A light cover is wanted for the front of a toy robot arm's forearm, over the syringe that works the gripper. The forearm has a 2.5 mm floor board, 40 mm wide, and two upright plates whose top edges lie 26 mm above the board's top face and 11.25 mm to either side of the middle. Lengths run forward from the board's rear edge. Each plate has 9 mm tabs on top at 22 and 62 mm, standing 3 mm out. The board's sides have barbed tabs, 12 mm long, at 16 and 54 mm. From 74 mm on the board widens, but the plates' top edges run on to 79.5 mm. The cover must ship flat and be fitted by a child without glue. It carries no load, and 30,000 are made a year.

Flat shipping and a light cover point to 2 mm paper-faced foam board. One stroke of a steel-rule die cuts it and half-cuts two creases, and the builder folds it into a U on its inner paper.

Inside it is 40 mm wide, to lie against the board's edges, and its roof rests on the plates. The sides are 73 mm long and stop just before the board widens. A lip, 30 mm wide, carries the roof 8.5 mm further, over the rest of the plates' top edges.

Four slots in the roof and two in each side are 2.2 mm wide, so they grip the 2.5 mm tabs. The barbs hook behind the sides and keep the fold closed. The sides hang 8.5 mm below the board's top face, which leaves about 6 mm of foam under those slots. Each side also has four narrow vents near the front.

CAD program (FreeCAD, mm):

```python
"""Hood. Folded over the jaw syringe, and hooked on the barbed tabs of the palm, which is the forearm's floor board.

z runs along the forearm, with the front toward -z, and y points up; the board's rear edge is at z = -42, and its top face at y = -3.5.
"""

import FreeCAD as App
import Part
from FreeCAD import Vector

BOARD = 2.5  # printed model plywood, for the plates that carry load
SKIN = 2
SKIN_GRIP = 0.3
TAB = 12
SHORT_TAB = 9
SIDES = (-1, 1)  # near, far
INNER_HALF = 10  # inside the forearm and the cylinder housings
INNER_Y = INNER_HALF + BOARD / 2
FOREARM_TOP = 22.5
PALM_TOP = -3.5
PALM_REAR = -42
PALM_HALF = 20
HOOD_FRONT, HOOD_LIP, HOOD_LIP_HALF, HOOD_BOTTOM = -115, -123.5, 15, -12
HOOD_RADIUS = 4  # a skin ships flat and hinges on its inner paper along a half-cut; the open crease is drawn round
HOOD_TOP_TABS, HOOD_SIDE_TABS = (-104, -64), (-96, -58)
VENT_X, VENT_PITCH, VENT_COUNT, VENT_Z, VENT_LENGTH, VENT_WIDTH = -99, 4.6, 4, 8.5, 19, 1.6


def arch(half, top, radius):
    """A block as long as the hood, with its two upper edges rounded."""
    block = Part.makeBox(2 * half, top - HOOD_BOTTOM, PALM_REAR - HOOD_FRONT, Vector(-half, HOOD_BOTTOM, HOOD_FRONT))
    edges = [e for e in block.Edges if e.CenterOfMass.y > top - 0.01 and abs(e.CenterOfMass.x) > half - 0.01]
    return block.makeFillet(radius, edges)


def vent(z):
    """A slot with round ends, through both sides of the hood."""
    x = -PALM_HALF - SKIN
    r = VENT_WIDTH / 2
    low, high = VENT_Z - VENT_LENGTH / 2, VENT_Z + VENT_LENGTH / 2
    a, b = Vector(x, low + r, z - r), Vector(x, high - r, z - r)
    c, d = Vector(x, high - r, z + r), Vector(x, low + r, z + r)
    wire = Part.Wire([
        Part.LineSegment(a, b).toShape(),
        Part.Arc(b, Vector(x, high, z), c).toShape(),
        Part.LineSegment(c, d).toShape(),
        Part.Arc(d, Vector(x, low, z), a).toShape(),
    ])
    return Part.Face(wire).extrude(Vector(2 * (PALM_HALF + SKIN), 0, 0))


hood = arch(PALM_HALF + SKIN, FOREARM_TOP + SKIN, HOOD_RADIUS + SKIN).cut(arch(PALM_HALF, FOREARM_TOP, HOOD_RADIUS))

lip = Part.makeBox(2 * HOOD_LIP_HALF, SKIN, HOOD_FRONT - HOOD_LIP, Vector(-HOOD_LIP_HALF, FOREARM_TOP, HOOD_LIP))
lip = lip.makeFillet(2, [e for e in lip.Edges
                         if e.CenterOfMass.z < HOOD_LIP + 0.01 and abs(e.CenterOfMass.x) > HOOD_LIP_HALF - 0.01])
hood = hood.fuse(lip).removeSplitter()

slot_width = BOARD - SKIN_GRIP
cuts = [Part.makeBox(slot_width, SKIN, SHORT_TAB,
                     Vector(side * INNER_Y - slot_width / 2, FOREARM_TOP, z - SHORT_TAB / 2))
        for side in SIDES for z in HOOD_TOP_TABS]
cuts += [Part.makeBox(2 * (PALM_HALF + SKIN), slot_width, TAB,
                      Vector(-PALM_HALF - SKIN, PALM_TOP - BOARD / 2 - slot_width / 2, z - TAB / 2))
         for z in HOOD_SIDE_TABS]
cuts += [vent(VENT_X + (i - (VENT_COUNT - 1) / 2) * VENT_PITCH) for i in range(VENT_COUNT)]

result = hood.cut(cuts).removeSplitter()
Part.show(result)
```
